The front of a self-following cart needs an outer wall round its steering drive and sensors, against rain and light knocks. Take as datum the line where the frame's side plates, 424 mm apart outside, turn inward by 30°, with heights from the ground: a bulkhead lies 64 mm behind, the sensors reach 262 mm ahead, and M5 threads sit in the tapered plates 181 mm along them at 322 mm height. A laser scanner must look out ahead and to both sides between 360 and 392 mm, a work light shines out above 400 mm, a sill welded to the wall parts the two openings, the sensors' bracket 210 mm ahead keeps fingers and spray from the steering drive, a cover sheet closes the top at 454 mm, and a bumper's upper edge lies behind the wall at 285 mm; 100 are needed a year.

One strip of 1.2 mm DC01, bent four times, wraps the whole nose. It only keeps out weather and fingers, and leaves that to the sensors' bracket where it is cut away, so thin cold-rolled sheet is enough, and laser and press brake need no tools of their own at 100 a year.

The wall runs past the bulkhead by 3 mm and clears the straight side plates by 0.4 mm. On the taper it lies flat against them, which centres it, and one M5 screw a side holds it there. A flat front about 98 mm wide sits 285 mm ahead of the datum, some 22 mm clear of the sensors.

From 280 mm up, the wall overlaps the bumper by 5 mm. Above 360 mm the front and the forward part of both flanks are cut away, so no corner stands in the scanner's view. The 80 mm left below ties the two sides together, and the top edge is welded to the cover sheet. The finish is white powder coating.

CAD program (CadQuery, mm):

```python
"""Nose wall. x runs forward, and the side plates turn inward at x = 690; y runs to the left from the cart's middle, z up from the ground."""

import math
import cadquery as cq


def sin(a): return math.sin(math.radians(a))


def cos(a): return math.cos(math.radians(a))


def tan(a): return math.tan(math.radians(a))


COVER_T = 1.2
BEND_R = {COVER_T: 1.5}
CLEAR = {3: 3.4, 4: 4.5, 5: 5.5, 6: 6.6, 8: 9}
NEST_PLAY = 0.4  # a side, between coated pieces that go into each other
BODY_Y = 212
KINK_X, TAPER, NOSE_X0, NOSE_X1, NOSE_Z0, NOSE_TOP = 690, 30, 623, 975, 280, 455
NOSE_SCREW = (181, 322)
WINDOW_X = 895
SCAN_SLOT = (360, 392)
RIGHT_FLANK = cq.Plane((KINK_X, -BODY_Y, 0), (cos(TAPER), sin(TAPER), 0), (sin(TAPER), -cos(TAPER), 0))


def flank(x, out=0): return BODY_Y + out / cos(TAPER) - (x - KINK_X) * tan(TAPER)


def kink(out): return KINK_X + out * tan(TAPER / 2)


def prow(out):
    """The full block of the nose, its flanks that far out from the side plates' faces."""
    nose_y = BODY_Y + NEST_PLAY + out  # the wall clears the straight part of the side plates and seats on their taper
    tip = NOSE_X1 - COVER_T + out
    half = [(NOSE_X0, nose_y), (kink(out) - NEST_PLAY / tan(TAPER), nose_y), (tip, flank(tip, out))]
    return (
        cq.Workplane("XY", origin=(0, 0, NOSE_Z0))
        .polyline([(x, -y) for x, y in half] + half[::-1])
        .close()
        .extrude(NOSE_TOP - COVER_T - NOSE_Z0)
        .edges("|Z")
        .edges("not <X")
        .fillet(BEND_R[COVER_T] + out)
    )


wall = prow(COVER_T).cut(prow(0))

slot_h = NOSE_TOP + 10 - SCAN_SLOT[0]
slot_z = SCAN_SLOT[0] + slot_h / 2
wall = wall.cut(
    cq.Workplane("YZ", origin=(NOSE_X1, 0, slot_z)).box(2 * (flank(NOSE_X1) + 10), slot_h, 20)
)

start = (WINDOW_X - KINK_X) / cos(TAPER)
window = (
    cq.Workplane(RIGHT_FLANK)
    .center(start + 110 / 2, slot_z)
    .box(110, slot_h, 20)
    .edges(cq.selectors.ParallelDirSelector(RIGHT_FLANK.zDir))
    .fillet(5)
)
screw = cq.Workplane(RIGHT_FLANK).moveTo(*NOSE_SCREW).circle(CLEAR[5] / 2).extrude(10, both=True)
for tool in (window, screw):
    wall = wall.cut(tool).cut(tool.mirror("XZ"))

result = wall
```
